This flap covers the dirt bin of a robot vacuum cleaner and must swing up 80 degrees from behind a fixed display. Origin: body centre, z from the floor, x rearward.

- Opening: radius 99.5, cut straight in front: at x = -79.6 up to z = 70.2, and above that at x = -82, where the display's frame rises to z = 73; top flush at z = 72.5. The bin below reaches z = 69.9.
- Pivot axis: x = -93, z = 67, under the display. Saddles 4.5 wide lie at y = ±45.8 to ±53.4. Rubber rings, 4 bore and 1.5 cord, sit there at y = ±50.6, where the saddles widen to 6.6, and hold the lid open.
- Free slots for the connection to the pivots: y = ±37.9 to ±45.8, back to x = -62. Between these y the opening's lower front edge lies at x = -80.1.
- Stop pads: undersides at z = 63.8, x = -80 to -73, y = ±30 to ±37.9.
- Push latch at x = 67, y = 0: its plunger stands at z = 59, and its jaws close to 2.6 apart at z = 62.6. It needs 1.6 of over-travel.
- Withstand 5 N at the free edge when open.
- 50,000 a year.

The hinge lies ahead of the opening and under a fixed frame, so a plain hinge would jam. Two goose necks solve this: each bows down and round the frame's edge. The bow's inner radius is 13.9 mm, the distance from the pivot to the lid's front edge.

Everything is one ABS moulding, with a 2 mm plate of 99 mm radius that leaves a 0.5 mm gap round its curve, and 2.9 mm in front, where its edge swings forward as it rises. The necks are 6.6 mm wide and 5 mm thick, with a shallow channel along the bow to avoid sink marks. A 5 N push at 192 mm puts 480 N mm into each neck. With a section modulus of about 20 mm³ that is 24 MPa, bearable for ABS.

Pivot pins of 4.2 mm turn in the 4.5 mm saddles and carry the rubber rings. Lugs of 4.4 mm point inboard and meet the pads at 80 degrees. An arrow-shaped strike reaches down to the plunger; its neck is 2.2 mm thick, so the jaws close round it.

CAD program (OpenSCAD, mm):

```openscad
// Lid.

$fn = 96;
eps = 0.01;

DRAFT = 0.5;
DECK_UNDER = 70.5;
DECK_Z = 72.5;
LID_R = 99;
LID_FRONT = -79.1;
LID_PIVOT = [-93, 67];  // x and z
LID_OPEN = 80;  // degrees
NECK_Y = 42;  // goose-neck arms
NECK_W = 6.6;
NECK_T = 5;
NECK_LEG = -89;  // the direction of their legs from the pivot
LID_PIN = 4.5;
LID_PIN_END = 53;
GUSSET_END = -59;
NECK_WEB = 3.7;
LID_LUG = [-77, 61.6];  // x and z of the lugs when they stop the open lid
LUG_D = 4.4;
LUG_END = 34.2;
LATCH_X = 67;
STRIKE_Z = 59;
STRIKE_NECK = 66.5;
JAW_Z = 62.6;
DECK_ROUND = 0.7;

function polar(r, angle) = [r * cos(angle), r * sin(angle)];

x = LID_PIVOT[0];
z = LID_PIVOT[1];
NECK_R = LID_FRONT - x;  // the goose neck's inner radius
NECK_IN = NECK_Y - NECK_W / 2 - 0.8;
LUG_OPEN = LID_LUG - LID_PIVOT;
// from the pivot, with the lid shut
LUG = polar(norm(LUG_OPEN), atan2(LUG_OPEN[1], LUG_OPEN[0]) - LID_OPEN);
KNEE = polar(NECK_R + NECK_T / 2, NECK_LEG);

// A block from z0 to z1, narrowing on the way.
module pull(x0, x1, y0, y1, z0, z1) {
    long = x1 - x0;
    wide = y1 - y0;
    loss = 2 * abs(z1 - z0) * tan(DRAFT);
    translate([(x0 + x1) / 2, (y0 + y1) / 2, z0])
        mirror([0, 0, z1 < z0 ? 1 : 0])
            linear_extrude(height = abs(z1 - z0), scale = [1 - loss / long, 1 - loss / wide])
                square([long, wide], center = true);
}

// Extrudes a side view about the pivot across the whole lid.
module side_view() {
    translate([x, 0, z])
        rotate([90, 0, 0])
            linear_extrude(height = 100, center = true)
                children();
}

// A round post along y; at: x and z.
module post(at, d, y0, y1) {
    translate([at[0], min(y0, y1), at[1]])
        rotate([-90, 0, 0])
            cylinder(d = d, h = abs(y1 - y0));
}

// The bow of the lid's arm seen from the side, about its pivot.
module goose_neck() {
    out = NECK_R + NECK_T;
    top = DECK_UNDER - z + eps;
    steps = 24;
    polygon(concat(
        [for (i = [0 : steps]) polar(out, NECK_LEG * (1 - i / steps))],
        [[out + 0.1, top], [NECK_R, top]],
        [for (i = [0 : steps]) polar(NECK_R, NECK_LEG * i / steps)]
    ));
}

module gusset() {
    top = DECK_UNDER - z + eps;
    polygon([[NECK_R + 1, top], [GUSSET_END - x, top], [NECK_R + 2, -7]]);
}

// From the pivot down to the bow, with a heel that carries the lug.
module neck_leg() {
    hull()
        for (p = [[0, 0], KNEE, LUG])
            translate(p) circle(d = NECK_T);
}

// The drafted slice in which the goose neck lies.
module neck_slab() {
    pull(x - 2 * NECK_T, GUSSET_END + 1, NECK_Y - NECK_W / 2, NECK_Y + NECK_W / 2,
         DECK_UNDER + 2 * eps, 45);
}

// Its inboard face leans the other way, so that the mould can leave the lug.
module leg_slab() {
    hull()
        for (end = [DECK_UNDER, 45])
            pull(x - 2 * NECK_T, x + NECK_T, NECK_IN + 0.4, NECK_Y, z + LUG[1], end);
}

// A channel along the bow and gusset, and a pocket up the leg.
module coring() {
    web = NECK_R + NECK_WEB;
    difference() {
        pull(x + NECK_T / 2, 0, NECK_Y - 1.2, NECK_Y + 1.2, 45, DECK_UNDER + 2 * eps);
        side_view() {
            circle(web);
            square([web, DECK_UNDER - z + 1]);
        }
    }
    pull(x - 1.3, x + 1.3, NECK_Y - 1.2, NECK_Y + 1.2, 45, z - 0.5);
}

module arm() {
    difference() {
        union() {
            intersection() {
                side_view() {
                    gusset();
                    goose_neck();
                }
                neck_slab();
            }
            intersection() {
                side_view() neck_leg();
                union() {
                    neck_slab();
                    leg_slab();
                }
            }
            post(LID_PIVOT, LID_PIN - 0.3, NECK_Y, LID_PIN_END);
            post(LID_PIVOT + LUG, LUG_D, NECK_Y, LUG_END);
        }
        coring();
    }
}

// The arrow that the latch grips.
module strike() {
    half = [
        [0.6, STRIKE_Z], [2, JAW_Z - 0.6], [2, JAW_Z - 0.1], [1.1, JAW_Z - 0.1],
        [1.1, STRIKE_NECK], [2.05, STRIKE_NECK], [2.1, DECK_UNDER + eps]
    ];
    intersection() {
        translate([LATCH_X - 3, 0, 0])
            rotate([90, 0, 90])
                linear_extrude(height = 6)
                    polygon(concat(half, [for (i = [len(half) - 1 : -1 : 0]) [-half[i][0], half[i][1]]]));
        pull(LATCH_X - 2.75, LATCH_X + 2.75, -5, 5, DECK_UNDER + 2 * eps, STRIKE_Z - eps);
    }
}

// Section of the deck from x0 to x1, with its upper edge rounded at x1.
module deck_section(x0, x1) {
    thick = DECK_Z - DECK_UNDER;
    centre = [x1 - DECK_ROUND, thick - DECK_ROUND];
    steps = 12;
    polygon(concat(
        [[x0, 0], [x1, 0]],
        [for (i = [0 : steps]) centre + polar(DECK_ROUND, 90 * i / steps)],
        [[x0, thick]]
    ));
}

module deck() {
    translate([0, 0, DECK_UNDER])
        intersection() {
            rotate_extrude($fn = 360) deck_section(0, LID_R);
            rotate([90, 0, 0])
                linear_extrude(height = 2 * LID_R + 2, center = true)
                    mirror([1, 0, 0]) deck_section(-LID_R - 1, -LID_FRONT);
        }
}

union() {
    deck();
    strike();
    arm();
    mirror([0, 1, 0]) arm();
}
```
